A vacuum nozzle picks up ICs and must yield upward by 4 mm. This is its sliding, hollow core. Heights count from the cup's lip, with the core as drawn, 0.1 mm above rest.

- Brass bush: bore 5, from 20 to 44.
- Key: a 2 mm pin across the bush at 40, its centre 3.03 from the axis. It must stop the core turning throughout the stroke.
- Clip on the bush's top: 0.7 thick, for a 4 mm groove. It holds the core at rest.
- Spring: 7.2 outside, 6.2 inside, 9.1 long at rest under the bush. It presses with up to 2.5 N.
- Cup holder: M3 stud from below, its 5 mm gasket ending at 9.5.
- Hose fitting: M3 stud and gasket on top.

Vacuum reaches 85 kPa. The core must conduct static charge to the bush. 60 a year.

The core must slide in brass, conduct, and stay clean inside. I turn it from stainless 303, which cuts well, and passivate it.

The stem is 4.96 mm, for 0.04 play in the bush, and ends at 48. The bore is 2.5 mm, the tapping size for M3, so both ends are simply threaded 5 mm deep.

An 8 mm collar at 9.5 to 11 carries the spring. Above it, a 5.8 mm step centres the spring and ends at 16. It meets the bush 4 mm above its drawn place. The clip has 0.1 mm play in its groove, so the spring rests the core 0.1 mm lower than drawn, and the stroke is 4.1 mm.

The clip's groove is 0.8 wide at 44. It lies over the upper thread and leaves only 0.5 mm of wall, the thinnest place.

A flat 2 mm from the axis runs from 34.5 to 41.5. The key's side is at 2.03, so it has 0.03 play. Over the stroke the key covers 35 to 41.1 of the core, with 0.5 mm spare at the lower end and 0.4 mm at the upper.

The part in CadQuery (millimetres):

```python
"""Nozzle plunger. Hollow, with a port at each end; its origin is the cup's lip."""

import cadquery as cq

BREAK = 0.3
NOZZLE_LIFT = 4


class NOZZLE:
    foot = 9.5
    collar = 11
    bush = (20, 44)
    key = 40
    top = 48
    stem = 5
    port = 3
    stud = 4
    bore = 2.5
    groove = (4, 0.8)
    flat = 2


KEY_FLAT = (NOZZLE.key - NOZZLE_LIFT - 1.5, NOZZLE.key + 1.5)


def turned(profile):
    """Revolves (radius, z) about z."""
    return cq.Workplane("XZ").polyline(profile).close().revolve(360, (0, 0, 0), (0, 1, 0))


def plunger_profile():
    """Stem, stop and spring seat, as (radius, height) from the top."""
    n, r, stop = NOZZLE, NOZZLE.stem / 2 - 0.02, NOZZLE.bush[0] - NOZZLE_LIFT
    return [(r - BREAK, n.top), (r, n.top - BREAK), (r, stop), (2.9, stop), (2.9, n.collar), (4, n.collar), (4, n.foot)]


n, (root, wide) = NOZZLE, NOZZLE.groove

groove = turned([(root / 2, n.bush[1]), (n.stem, n.bush[1]), (n.stem, n.bush[1] + wide), (root / 2, n.bush[1] + wide)])
foot_port = cq.Workplane("XY", origin=(0, 0, n.foot)).circle(n.port / 2).extrude(n.stud + 1)
top_port = cq.Workplane("XY", origin=(0, 0, n.top)).circle(n.port / 2).extrude(-(n.stud + 1))
key_flat = cq.Workplane("XY", origin=(n.flat, 0, KEY_FLAT[0])).box(
    n.stem - n.flat, 2 * n.stem, KEY_FLAT[1] - KEY_FLAT[0], centered=(False, True, False)
)

plunger = (
    turned([(n.bore / 2, n.top), *plunger_profile(), (n.bore / 2, n.foot)])
    .cut(groove)
    .cut(foot_port)
    .cut(top_port)
    .cut(key_flat)
)

result = plunger
```
